- Job: balance a small wheeled toy about its axle, so that its rear end stays down. It must give at least 60 g mm behind the axle and weigh at most 7 g.
- Datum: the axle, y forward.
- Room: the rear of a plastic body, hollow as a sphere of 14.7 mm radius centred at y -0.5, with a flat rear wall at y -14.7. Ribs stop the part at y -10.3.
- A flat circuit board, 8 x 19.6 mm, is bonded to its front.
- A soft tail lies on the y axis. Its head, 6.6 mm across, ends at y -12.65 and must be stopped when the tail is pushed in. Light from the board must reach the tail's 3 mm root, which ends at y -11.3.
- Dry indoor use, with knocks.
- 100,000 a year.

The room is fixed, so density decides. The shape below holds about 750 mm³ with its centre 11.9 mm behind the axle. In steel that is 5.9 g and 70 g mm. Die-cast zinc would reach 60, with nothing in hand.

The flank follows the shell's sphere with a 0.1 mm gap, which puts the most metal as far back as it can go. The result is a dome 20.3 mm across and 3.9 mm thick, with a flat front for the board. A 5 mm hole lets light through to the tail's root. A recess from behind, 6.9 mm across and 1.7 mm deep, takes the tail's head, and its floor stops it.

A round, shallow shape like this can be headed from a slug and pierced, with little waste at this volume. Zinc plating keeps rust off.

The part in build123d (millimetres):

```python
"""Counterweight, built about z: z = 0 is its front face, at y -10.4 from the axle, and z runs to the rear."""

import math
from build123d import *

PLAY = 0.05  # between parts that lie against each other
LEAD = 0.3  # lead-in chamfers
WALL = 1.3
REAR_Y = -16.5
EGG_ARCS = [(16, 90), (36, 17), (200, 5), (26, 17)]  # radius and sweep of the outline, from the tail forward
ROOM_REAR_Y = -14.7
HEAD_D = 6.6
HEAD_T = 2
HEAD_Y = ROOM_REAR_Y + PLAY
WEIGHT_Y = -10.4
WEIGHT_T = 3.9
WEIGHT_LAND = 0.6
WEIGHT_GAP = 0.1
WEIGHT_BORE = 5
WEIGHT_SEAT_D, WEIGHT_SEAT = HEAD_D + 0.3, WEIGHT_Y - (HEAD_Y + HEAD_T + PLAY)


def weight_section():
    """Radius and height round the counterweight's outside, whose flank follows the shell."""
    sphere, centre = EGG_ARCS[0][0] - WALL - WEIGHT_GAP, REAR_Y + EGG_ARCS[0][0]
    heights = (WEIGHT_LAND, WEIGHT_T / 2, WEIGHT_T)
    flank = [(math.sqrt(sphere ** 2 - (WEIGHT_Y - h - centre) ** 2), h) for h in heights]
    return [(flank[0][0] - LEAD, 0), (flank[0][0], LEAD), *flank]


face, edge, *flank = weight_section()
with BuildPart() as weight:
    with BuildSketch(Plane.XZ):
        with BuildLine():
            Polyline(flank[-1], (0, WEIGHT_T), (0, 0), face, edge, flank[0])
            ThreePointArc(*flank)
        make_face()
    revolve(axis=Axis.Z)
    with Locations((0, 0, WEIGHT_T)):
        CounterBoreHole(WEIGHT_BORE / 2, WEIGHT_SEAT_D / 2, WEIGHT_T - WEIGHT_SEAT)

result = weight.part
```
